Three planet gears push this piece round, and it turns a robot joint's output with up to 120 N m, or 1.48 kN at each 8 mm planet pin. Take z = 0 at the rear face of the output bearing's 70 mm bore inner ring, forward positive: the output flange's joint face is at 2.5 mm, with a 25 mm nose back to 0.5 mm, six 4 mm dowels, which reach back to -2.5 mm, on a 32 mm circle and six M5 bolts on a 54 mm circle, both from 30°, whose tips may project 4 mm, and M3 threads on a 63 mm circle at 7.5° either side of 60°, 180° and 300°. The gears are 43.4 mm over the tips and 13 mm wide, centred at z = -11.1 mm on a 54 mm circle from 0°, with 0.5 mm shims on both sides; a 71 mm plate behind them supports the pins' rear ends, a fixed ring of 81.5 mm bore surrounds z = -4 to 0, and 1,000 carriers are needed yearly.

The carrier has to hold the pins square and clamp the bearing from behind. I turn it from 7075 bar and mill three planet rooms of 22.5 mm radius. They clear the tips by 0.8 mm and leave three posts between the gears.

The posts are 14.2 mm high: gear, two shims and 0.2 mm of play. Each takes two through screws and a 3 mm dowel for the rear plate.

A 74.5 mm shoulder presses on the bearing's inner ring. The hub ahead of it stops 0.2 mm short of the flange, so the screws clamp the bearing and not the joint face.

Six dowels carry the torque at 120 / 6 / 16 mm = 1.25 kN each, about 73 MPa on the aluminium, less the chamfers. Pin and dowel holes are reamed together with the mating pieces, so the set fits without play. Behind each M5 thread a 12 mm recess, 5 mm deep, takes the bolt's tip.

The part in CadQuery (millimetres):

```python
"""Carrier. The brief's z = 0, the rear face of the bearing's inner ring, is at z = 57.5 here (Z_CROSS_REAR); forward is +z in both."""

from math import cos, radians, sin
import cadquery as cq

EDGE, LEAD = 0.3, 0.5  # broken edge, lead-in chamfer
PRESS = 0.02
CLEAR = {2: 2.4, 2.5: 2.9, 3: 3.4}  # clearance holes
OUT_R = 27
BOSS_R = 16
FLANGE_DOWEL_D = 4
Z_SPLIT = 60
NOSE_D = 25
CROSS = (70, 86, 8)  # CRBS 708 V: full set of crossed rollers, one-piece rings, 13.6 kN static
NEEDLE = (8, 12, 12)  # HK0812
CROSS_INNER_SHOULDER = 74.5
Z_CROSS_FRONT = 65.5
CLAMP_GAP = 0.2  # the inner ring's seat, on flange and carrier together, is this much shorter than the output bearing, which is up to 0.12 under size, so the screws always clamp the ring
CROSS_HUB_D = CROSS[0] - 0.02
Z_CROSS_REAR = Z_CROSS_FRONT - CROSS[2]
CLAMP_T = 4
MODULE = 1
SUN_TEETH = 12
PLANET_TEETH = 42
PLANETS = 3
PIN_R = MODULE * (SUN_TEETH + PLANET_TEETH) / 2
FACE_W, END_PLAY = 13, 0.2
SHIM = (8.1, 14, 0.5)  # DIN 988
Z_CARRIER, Z_CARRIER_FRONT = Z_CROSS_REAR - CLAMP_T, Z_SPLIT - CLAMP_GAP
Z_POST = Z_CARRIER - FACE_W - 2 * SHIM[2] - END_PLAY
PIN_SEAT_D = NEEDLE[0] - PRESS
TIP_ROOM_D, TIP_ROOM_DEPTH = 12, 5  # in the carrier, behind each output thread
CARRIER_D, POST_R0, PLANET_ROOM_R = 71, 22, 22.5
POST_SCREW_R = 31.5
POST_SCREW_SPREAD = 7.5
POST_DOWEL_R = 26
DOWEL_D = 3
POST_DOWEL_SEAT = 5


def polar(r, angle):
    return r * cos(radians(angle)), r * sin(radians(angle))


def circle_of(r, count, start=0):
    return [polar(r, start + 360 * k / count) for k in range(count)]


PIN_AT = circle_of(PIN_R, PLANETS)
POST_ANGLES = [360 * (k + 0.5) / PLANETS for k in range(PLANETS)]
POST_SCREW_AT = [polar(POST_SCREW_R, a + side * POST_SCREW_SPREAD) for a in POST_ANGLES for side in (-1, 1)]
POST_DOWEL_AT = [polar(POST_DOWEL_R, a) for a in POST_ANGLES]
FLANGE_DOWEL_AT = circle_of(BOSS_R, 6, 30)
OUT_HOLE_AT = circle_of(OUT_R, 6, 30)


def turned(points):
    """A turned piece from the corners (r, z) of its half section."""
    return cq.Workplane("XZ").polyline(points).close().revolve(360, (0, 0, 0), (0, 1, 0))


def from_rear(z):
    return cq.Workplane(cq.Plane(origin=(0, 0, z), xDir=(1, 0, 0), normal=(0, 0, -1)))


def from_front(z):
    return cq.Workplane("XY", origin=(0, 0, z))


def dowelled(d, depth):
    """A blind reamed hole down from z = 0."""
    return turned([(0, 0), (d / 2 + 0.2, 0), (d / 2, -0.2), (d / 2, -depth), (d / 2 - 0.1, -depth), (d / 2 - 0.1, -depth - 0.6), (0, -depth - 0.6 - 0.6 * (d / 2 - 0.1))])


CARRIER_OUTSIDE = [(CARRIER_D / 2, Z_POST), (CARRIER_D / 2, Z_CARRIER), (CROSS_INNER_SHOULDER / 2, Z_CARRIER), (CROSS_INNER_SHOULDER / 2, Z_CROSS_REAR), (CROSS_HUB_D / 2, Z_CROSS_REAR),
                   (CROSS_HUB_D / 2, Z_CARRIER_FRONT)]
CARRIER_INSIDE = [(NOSE_D / 2 + 0.1, Z_CARRIER_FRONT), (NOSE_D / 2 + 0.1, Z_CARRIER), (POST_R0, Z_CARRIER), (POST_R0, Z_POST)]

dowel_hole = dowelled(DOWEL_D - PRESS, POST_DOWEL_SEAT).val()
carrier = (
    turned(CARRIER_OUTSIDE + CARRIER_INSIDE)
    .faces("<Z").edges(cq.selectors.RadiusNthSelector(1)).chamfer(EDGE)
    .faces(">Z").edges(cq.selectors.RadiusNthSelector(1)).chamfer(LEAD)
    .faces(">Z").edges(cq.selectors.RadiusNthSelector(0)).chamfer(EDGE)
)
carrier = (
    carrier.copyWorkplane(from_front(Z_CARRIER))
    .pushPoints(PIN_AT).circle(PLANET_ROOM_R).cutBlind(Z_POST - Z_CARRIER)
)
carrier = (
    carrier.copyWorkplane(from_rear(Z_CARRIER))
    .pushPoints(PIN_AT).cskHole(PIN_SEAT_D, PIN_SEAT_D + 0.4, 90)
)
carrier = (
    carrier.copyWorkplane(from_front(Z_CARRIER_FRONT))
    .pushPoints(FLANGE_DOWEL_AT).cskHole(FLANGE_DOWEL_D, FLANGE_DOWEL_D + 0.4, 90)
    .pushPoints(POST_SCREW_AT).hole(CLEAR[3])
    .pushPoints(OUT_HOLE_AT).hole(TIP_ROOM_D, TIP_ROOM_DEPTH)
)
dowel_holes = (
    from_rear(Z_POST)
    .pushPoints(POST_DOWEL_AT)
    .eachpoint(lambda loc: dowel_hole.moved(loc), useLocalCoordinates=True)
)
for hole in dowel_holes.vals():
    carrier = carrier.cut(cq.Workplane(obj=hole))

result = carrier
```
